This plate closes the top of a six-armed drone's hub and ties the arm yokes together; 25 are needed a year. From the hub's centre, the arms lie at 30°, 90° and so on. Each yoke takes four M2.5 screws, at radii 112 and 120 mm, 17.3 mm either side of the arm's line, and each arm's lock knob turns on an M3 screw at radius 117 mm. On the arm lines, the folding arms' tails sweep in to radius 126.6 mm at the plate's level. At full thrust each yoke pushes inward with about 220 N. A 172 mm cover lies on top, held by M3 screws from above at radius 81 mm, at 10°, 60°, 120°, 180°, 240° and 300°. With the cover off, hands must reach plugs that extend to radius 68 mm, and no spanner fits beneath the cover screws.

The load lies in the plane of the plate, so flat sheet suits it. I rout it from 2 mm phenolic laminate, which is cheap and needs no tooling. Each yoke's 220 N over four M2.5 screws bears at 220 / (4 × 2.5 × 2) = 11 MPa.

The outline is a hexagon, 250 mm across flats, with its corners cut at radius 136 mm. The flats face the arms at radius 125 mm and clear the sweeping tails by 1.6 mm.

A 148 mm opening gives access to the plugs and leaves the cover a 12 mm ledge. The cover screws' holes are 4.2 mm, for broaching nuts pressed in from below, so no spanner is needed. Between the arms, six tapered windows take out about 18 g and leave the yokes' seats whole.

The model, in FreeCAD:

```python
"""Upper plate."""

import math

import FreeCAD as App
import Part
from FreeCAD import Vector

CLEAR = {2: 2.4, 2.5: 2.9, 3: 3.4, 4: 4.5, 5: 5.5}  # clearance holes
PLATE_T = 2
HUB_R = 136
UPPER_FLAT = 125
HATCH_R = 74
COVER_SCREW_R = 81
COVER_SCREWS = (10, 60, 120, 180, 240, 300)  # one is out of step, so that the cover and its compass fit one way only
AZIMUTHS = (150, 210, 270, 330, 30, 90)
HINGE_R = 152
YOKE_SCREW_Y = 17.3
YOKE_UPPER_HOLES = [(x, s * YOKE_SCREW_Y) for x in (-40, -32) for s in (-1, 1)]
KNOB_X = -35
HUB_CORNER = 12
Z = Vector(0, 0, 1)


def polar(r, angle):
    return Vector(r * math.cos(math.radians(angle)), r * math.sin(math.radians(angle)), 0)


def outline():
    """A hexagon with its corners cut to the hub's circle, and rounded where flat and circle meet."""
    centre_r = HUB_R - HUB_CORNER
    turn = math.degrees(math.acos((UPPER_FLAT - HUB_CORNER) / centre_r))
    edges = []
    for a in range(30, 390, 60):  # the middle of each flat
        before = polar(centre_r, a - turn)
        after = polar(centre_r, a + turn)
        flat_start = before + polar(HUB_CORNER, a)
        flat_end = after + polar(HUB_CORNER, a)
        edges += [
            Part.Arc(polar(HUB_R, a - turn), before + polar(HUB_CORNER, a - turn / 2), flat_start).toShape(),
            Part.LineSegment(flat_start, flat_end).toShape(),
            Part.Arc(flat_end, after + polar(HUB_CORNER, a + turn / 2), polar(HUB_R, a + turn)).toShape(),
            Part.Arc(polar(HUB_R, a + turn), polar(HUB_R, a + 30), polar(HUB_R, a + 60 - turn)).toShape(),
        ]
    return Part.Wire(edges)


def window(inner, outer, widths, corner):
    """A tapered window along x."""
    points = [
        Vector(inner, -widths[0] / 2, -1),
        Vector(outer, -widths[1] / 2, -1),
        Vector(outer, widths[1] / 2, -1),
        Vector(inner, widths[0] / 2, -1),
    ]
    s = Part.Face(Part.makePolygon(points + points[:1])).extrude(Vector(0, 0, PLATE_T + 2))
    return s.makeFillet(corner, [e for e in s.Edges if e.BoundBox.ZLength > PLATE_T])


def round_the_hub(points):
    """Points given from an arm's hinge, at all six arms."""
    return [App.Rotation(Z, a).multVec(Vector(HINGE_R + x, y, 0)) for a in AZIMUTHS for x, y in points]


def hole(r, position=Vector(0, 0, 0)):
    return Part.makeCylinder(r, PLATE_T + 2, position - Z)


cuts = [hole(HATCH_R)]
cuts += [window(96, 122, (50, 36), 7).rotated(Vector(0, 0, 0), Z, a) for a in range(0, 360, 60)]
cuts += [hole(CLEAR[2.5] / 2, v) for v in round_the_hub(YOKE_UPPER_HOLES)]
cuts += [hole(1.55, v) for v in round_the_hub([(KNOB_X, 0)])]
cuts += [hole(2.1, polar(COVER_SCREW_R, a)) for a in COVER_SCREWS]  # for the broaching nuts

result = Part.Face(outline()).extrude(Vector(0, 0, PLATE_T)).cut(cuts)
Part.show(result)
```
